We need the load-bearing upper half of a drone's side arm; the same piece serves left and right. Measure x outward from where the hub's cover over the root ends, and z up from the root plane. The hub clamps the arm from above on a flat at z = 8.5, with two M3 bolts in 5 mm sleeves at x = -38, y = ±7.

The motor, 28 mm across, stands at x = 144, z = 19.4, leaning 1.5 degrees inward. It has four M3 holes on diagonals of 16 and 19 mm, and a shaft clip that needs an 8 mm hole. Its 11.9 x 5.4 plug must pass into the arm.

A shallow cover closes the underside. Its edge runs at z = -6 to x = -12, then climbs at 6 degrees to x = 144, and is level from there to the nose. Its 2.2 mm tapping screws come up at x = 8 and 112, y = ±10.5, and at x = 156, y = 0. It carries a 34 x 20 x 7 controller at x = 78, wired from the hub. Full thrust is 6.3 N. Outdoors, dry; 4,000 a year.

Thrust acts 182 mm from the bolts, so the root sees 6.3 x 0.182 = 1.1 N m. That is little for a closed tube, but a closed tube can't be drawn from a simple mould. I make an open-bottomed shell in glass-filled nylon, PA6-GF30, which the cover turns into a tube. At 4,000 a year a mould pays, and with every hole along the draw it needs no slides.

The shell is about 37 mm wide at the root and 36 at the motor, with 1.2 mm walls. The motor's seat is doubled to 2.4 mm, because four screws pull on it. The step behind the seat has a window for the plug.

At the root, 7.8 mm posts stand round the sleeves and carry the clamping force from the flat down to the cover. The leads pass between them. The screw bosses beside the flanks are tied to them by webs. Their pilot holes are 13 mm deep; the one in the nose is 7.

The model, in CadQuery:

```python
"""Side arm."""

import math
import cadquery as cq

GAP = 0.3  # play beside moulded pieces
ARM_WALL = 1.2
RIB = 1.2
ARM_CORNER = ARM_WALL / 2
DRAFT, DEEP_DRAFT, SHUT_DRAFT = 1, 0.6, 4  # degrees: as a rule, on deep walls and pins, and where steel shuts on steel
M3_CLEAR = 3.4
GLASS_PILOT = 1.9
TAPPING_BOSS = 4.6
SLEEVE_HOLE = 5.15
LENGTH, CLIMB, BOLT_X, SEAT_TILT = 144, 6, 38, 1.5  # from the cover's end to the motor, its slope, the bolts behind the cover's end, the motor's tilt
ARM_ROWS = [(-100, 18.7, 12.5), (-70, 18.7, 12.5), (-45, 18.6, 12.5), (-20, 18.3, 12.2),
            (0, 18, 12)]  # from the motor: half width, top; the first holds back to the root
ARM_SEAM, ARM_FULL = -6, 2.8  # a shell and a shallow cover meet low on the flanks; how full the section is
ARM_KNEE = 12  # where the rise begins behind the cover's end
SEAT_Z, SEAT_BACK, SEAT_T, SEAT_BLEND, SEAT_RECESS = 3, 15.2, 2.4, 1, 8
ROOT_Z, ROOT_TAIL = 8.5, 16  # the flats, above and below, that the hub clamps, and their length behind the bolts
POST_D = 7.8  # the posts between the flats
BOLT_PITCH = 14  # side by side, against sway; the leads pass between them
ARM_SCREW_X, ARM_SCREW_Y = (8, -32, 12), 10.5  # from the cover's end a pair, from the motor a pair and one in the nose
ARM_PILOTS = (13, 7)  # the depth of their holes, beside the flanks and in the nose
PHASE_PLUG = (11.9, 5.4)  # MR30: width, height
MOTOR_HOLES = [(r * math.cos(math.radians(a)), r * math.sin(math.radians(a))) for r, a in ((8, 45), (9.5, 135), (8, 225), (9.5, 315))]  # 16 x 19 cross


def lean(depth, draft=DRAFT):
    return abs(depth) * math.tan(math.radians(draft))


def peg(d, narrow, wide, at, draft=DEEP_DRAFT):
    """Moulded bosses or holes: d across at the height narrow, and wider toward the height wide."""
    (z0, r0), (z1, r1) = sorted(((narrow, d / 2), (wide, d / 2 + lean(wide - narrow, draft))))
    cone = cq.Solid.makeCone(r0, r1, z1 - z0, cq.Vector(0, 0, z0))
    return cq.Workplane("XY").pushPoints(at).eachpoint(lambda place: cone.moved(place), True)


def wedge(x0, x1, narrow, wide, on=cq.Plane.XY()):
    """A block right across the arm: its ends hold at the height narrow, and it widens toward the height wide."""
    out = lean(wide - narrow, SHUT_DRAFT)
    return (
        cq.Workplane(cq.Plane(on.origin, on.xDir, -on.yDir))
        .polyline([(x0, narrow), (x1, narrow), (x1 + out, wide), (x0 - out, wide)])
        .close()
        .extrude(40, both=True)
    )


def quarter(x, half, base, crown):
    """One side of a shell's section across x: from the flank, which has draft, to the crown."""
    high = crown - base
    shape = [(round(math.cos(t), 9) ** (2 / ARM_FULL), math.sin(t) ** (2 / ARM_FULL))
             for t in map(math.radians, (0, 5, 15, 30, 45, 60, 75, 85, 90))]
    steps = [0.0]
    for a, b in zip(shape, shape[1:]):
        steps.append(steps[-1] + math.dist(a, b))
    points = [cq.Vector(x, (half - lean(high * up, 1.5 * DRAFT)) * out, base + high * up) for out, up in shape]
    tangents = [cq.Vector(0, -lean(high, 1.5 * DRAFT), high), cq.Vector(0, -half, 0)]
    return cq.Edge.makeSpline(points, tangents=tangents, parameters=steps, scale=False)


def arch_of(side):
    """The closed section of a shell from one side of it."""
    foot = side.startPoint()
    return cq.Wire.assembleEdges([side, side.mirror("XZ"), cq.Edge.makeLine(cq.Vector(foot.x, -foot.y, foot.z), foot)])


def arm_rise(x):
    return (min(max(x, -ARM_KNEE), LENGTH) + ARM_KNEE) * math.tan(math.radians(CLIMB))


def arm_solid(wall=0):
    """The outside of the arm's shell or, with a wall, the room in it; both run a little past the seam."""
    first, start = LENGTH + ARM_ROWS[0][0], -BOLT_X - ROOT_TAIL - 4
    steps = round((first - start) / 13)
    rows = [(start + (first - start) * k / steps - LENGTH, *ARM_ROWS[0][1:]) for k in range(steps + 1)]
    for a, b in zip(ARM_ROWS, ARM_ROWS[1:]):
        rows += [tuple((u + v) / 2 for u, v in zip(a, b)), b]
    sides = [quarter(LENGTH + x, half - wall, arm_rise(LENGTH + x) + ARM_SEAM - 0.5, arm_rise(LENGTH + x) + top - wall)
             for x, half, top in rows]
    last = sides[-1]
    middle = cq.Vector(LENGTH, 0, last.startPoint().z)
    outline = cq.Wire.assembleEdges([last, cq.Edge.makeLine(last.endPoint(), middle), cq.Edge.makeLine(middle, last.startPoint())])
    nose = cq.Solid.revolve(cq.Face.makeFromWires(outline), 180.0, middle, middle - cq.Vector(0, 0, 1))
    skin = cq.Solid.makeLoft([arch_of(side) for side in sides]).Faces() + nose.Faces()
    skin = [face for face in skin if abs(face.Center().x - LENGTH) > 0.1]
    return cq.Solid.makeSolid(cq.Shell.makeShell(skin)).fix()


# The motor's seat: x outward from the cover's end
tilt = math.radians(SEAT_TILT)
seat_z = arm_rise(LENGTH) + SEAT_Z
seat = cq.Plane(origin=(LENGTH, 0, seat_z), xDir=(math.cos(tilt), 0, math.sin(tilt)), normal=(-math.sin(tilt), 0, math.cos(tilt)))


def seat_edges(body, back, level):
    """The curved edges round the motor's seat."""
    def around(edge):
        at = seat.toLocalCoords(edge.positionAt(0.5))
        return edge.geomType() != "LINE" and at.x > back - 2 and at.z > level - 0.01
    return body.edges().filter(around)


bolts = [(-BOLT_X, way * BOLT_PITCH / 2) for way in (1, -1)]

# Where the cover is screwed to the shell, each with the seam's height there
root, before, nose = ARM_SCREW_X
places = [(x, way * ARM_SCREW_Y) for x in (root, LENGTH + before) for way in (1, -1)] + [(LENGTH + nose, 0)]
screws = [(x, y, arm_rise(x) + ARM_SEAM) for x, y in places]

# The outside
arm = cq.Workplane(obj=arm_solid()).cut(wedge(-SEAT_BACK, 40, 0, 20, seat))
arm = seat_edges(arm, -SEAT_BACK, 0).fillet(SEAT_BLEND)

past_seam = (
    cq.Workplane("XZ")
    .polyline([(x, arm_rise(x) + ARM_SEAM) for x in (-100, -ARM_KNEE, LENGTH, LENGTH + 60)] + [(LENGTH + 60, -60), (-100, -60)])
    .close()
    .extrude(40, both=True)
)
over_flat = wedge(-80, 0, ROOT_Z, 20).edges(cq.selectors.NearestToPointSelector((0, 0, ROOT_Z))).fillet(ARM_CORNER)
arm = arm.cut(past_seam).cut(over_flat).cut(wedge(-80, -BOLT_X - ROOT_TAIL, ARM_SEAM - 1, 20))

# The room in the shell
flat = ROOT_Z - ARM_WALL
room = cq.Workplane(obj=arm_solid(ARM_WALL)).cut(wedge(-80, ARM_WALL, flat, 20))
room = (
    room.edges()
    .filter(lambda e: e.geomType() != "LINE" and e.positionAt(0.5).x < ARM_WALL + 1 and e.positionAt(0.5).z > flat - 0.01)
    .fillet(ARM_CORNER)
)
room = room.cut(wedge(-SEAT_BACK - ARM_WALL, 40, -SEAT_T, 20, seat))
room = seat_edges(room, -SEAT_BACK - ARM_WALL, -SEAT_T).fillet(ARM_CORNER)


def rib_foot(edge, x, y, z):
    """Whether a rib meets the skin in this edge; the rib's own edges stand upright."""
    at = edge.positionAt(0.5)
    return abs(at.x - x) < 3 and at.y * y > 0 and at.z > z and edge.BoundingBox().ylen > 1


# The screws' bosses, each with a web to the flank
for x, y, z in screws[:-1]:
    out = lean(22, DEEP_DRAFT)
    web = (
        cq.Workplane("YX", origin=(x, 2 * y, z + 20))
        .rect(2 * abs(y) + 2 * out, RIB + 2 * out)
        .extrude(22, taper=DEEP_DRAFT)
    )
    room = room.cut(peg(TAPPING_BOSS, z - 2, z + 20, [(x, y)]).union(web))
    room = room.edges().filter(lambda e: rib_foot(e, x, y, z)).fillet(ARM_CORNER)

room = room.cut(peg(POST_D, ARM_SEAM - 2, 40, bolts))
room = room.cut(peg(POST_D, flat - 1.2, ROOT_Z - ARM_WALL / 2, bolts, draft=40))  # the posts flare into the flat
x, y, z = screws[-1]
room = room.cut(peg(TAPPING_BOSS, z - 2, z + 20, [(x, y)]))

arm = arm.cut(room)

# The holes
for x, y, z in screws:
    deep = ARM_PILOTS[0] if y else ARM_PILOTS[1]
    arm = arm.cut(peg(GLASS_PILOT - lean(2 * deep, DEEP_DRAFT), z + deep, z - 3, [(x, y)]))
arm = arm.cut(peg(SLEEVE_HOLE, ROOT_Z + 1, ARM_SEAM - 2, bolts))

under_seat = (LENGTH, 0, seat_z - SEAT_T - 2)
arm = arm.cut(cq.Workplane("XY", origin=under_seat).pushPoints(MOTOR_HOLES).circle(M3_CLEAR / 2).extrude(SEAT_T + 4))
arm = arm.cut(cq.Workplane("XY", origin=under_seat).circle(SEAT_RECESS / 2).extrude(SEAT_T + 4))

# way for the motor's plug
half, high = (size + 2 * GAP for size in PHASE_PLUG)
tall = high + SEAT_T + 1
out = lean(tall)
plug = cq.Sketch().rect(4.6 + 2 * out, half + 2 * out).vertices().fillet(0.5 + out)
arm = arm.cut(
    cq.Workplane("XY", origin=(LENGTH - SEAT_BACK - 1.7, 0, seat_z - SEAT_T - 1))
    .placeSketch(plug)
    .extrude(tall, taper=DRAFT)
)

result = arm
```
